Operator's side plate of a portable wire feeder. Coordinates run back from the feeder's front edge and up from the deck it stands on, in mm.

Requirements:
- A tray, 6.35 thick, meets the inner face from x 3 to 435, with its top at height 23.4. A front sheet meets it at x 0 to 3.
- A button panel slopes up at 32.5° on the line from (0, 172) and ends 168 along it. It meets this plate's inner face only over the last 42, from (106, 240) to (142, 262).
- A 19 lifting bar ends on it at (176, 255). With 25 kg hanging and a 2 g jerk, this side takes 245 N.
- A 300 spool with its axis at (398, 180) must slide in and out sideways past this plate.
- The feed rolls, 40 across at x 131, heights 94 and 134, must be reached by hand.
- It must not touch the deck.
- Knocks, spatter; 120 a year.

Access shapes this plate far more than load. Behind x 198 it drops to a low sill whose top lies at 26 mm. The spool's lowest point is at 30 mm, so it slides over with 4 mm to spare, and its front edge clears the upright by 50 mm.

Ahead of that, a large window opens the view and the hand's way to the feed rolls. It leaves a frame 22 mm wide at the front and 26 mm behind. The window's sill lies 2.6 mm above the tray, so the tray's whole edge has plate to be welded to. The top follows the button panel's slope and then runs level above the lifting bar.

The piece is laser-cut from 9.53 mm S235 plate. The rear upright carries the 245 N lift at 245 / (26 × 9.53) = 1 MPa in direct tension. Bending adds more. The bar lies 9 mm ahead of the upright's middle, which gives 245 × 9 / (9.53 × 26² / 6) = 2 MPa. Lifted at mid-length, with 184 mm between the middles of the two side plates, the welded bar also bends the upright sideways with up to 490 × 184 / 8 = 11 270 N mm, or 11 270 / (26 × 9.53² / 6) = 29 MPa. The total of 32 MPa is far below the steel's yield at 235 MPa. The lower edge stays 2 mm above the deck.

CAD program (OpenSCAD, mm):

```openscad
// Near cheek, drawn lying flat: x runs back from the front edge, y up from the deck, and z outward from the inner face.

$fn = 96;

THICK_PLATE = 9.53;
FEEDER_L = 435;
FEEDER_KNEE = 172;
FEEDER_TOP = 269;
FEEDER_RIDGE = 152;
FEEDER_BACK = 198;
FEEDER_SILL = 26;
CHEEK_Z = 2;

function xy(p) = [p[0], p[1]];
function unit(v) = v / norm(v);

// The arc that rounds corner p, between its neighbours a and b.
function rounded(a, p, b, r) =
    let (
        u = unit(a - p),
        v = unit(b - p),
        half = acos(u * v) / 2,
        centre = p + unit(u + v) * r / sin(half),
        start = p + u * r / tan(half) - centre,
        from = atan2(start[1], start[0]),
        sweep = sign(cross(p - a, b - p)) * (180 - 2 * half),
        steps = ceil($fn * abs(sweep) / 360)
    )
    [for (i = [0:steps]) centre + r * [cos(from + sweep * i / steps), sin(from + sweep * i / steps)]];

// A closed outline. A third number rounds that corner.
module outline(points) {
    n = len(points);
    polygon([
        for (i = [0:n - 1])
            let (p = points[i])
            each len(p) == 3
                ? rounded(xy(points[(i + n - 1) % n]), xy(p), xy(points[(i + 1) % n]), p[2])
                : [p]
    ]);
}

cheek_outline = [
    [FEEDER_BACK, FEEDER_TOP, 10],
    [FEEDER_RIDGE, FEEDER_TOP, 20],
    [0, FEEDER_KNEE, 20],
    [0, CHEEK_Z],
    [FEEDER_L, CHEEK_Z]
];

module cheek() {
    linear_extrude(height = THICK_PLATE)
        difference() {
            outline(concat(cheek_outline, [[FEEDER_L, FEEDER_SILL], [FEEDER_BACK, FEEDER_SILL, 5]]));
            outline([[22, FEEDER_SILL, 5], [172, FEEDER_SILL, 5], [172, 238, 10], [148, 238, 10], [22, 158, 10]]);
        }
}

cheek();
```
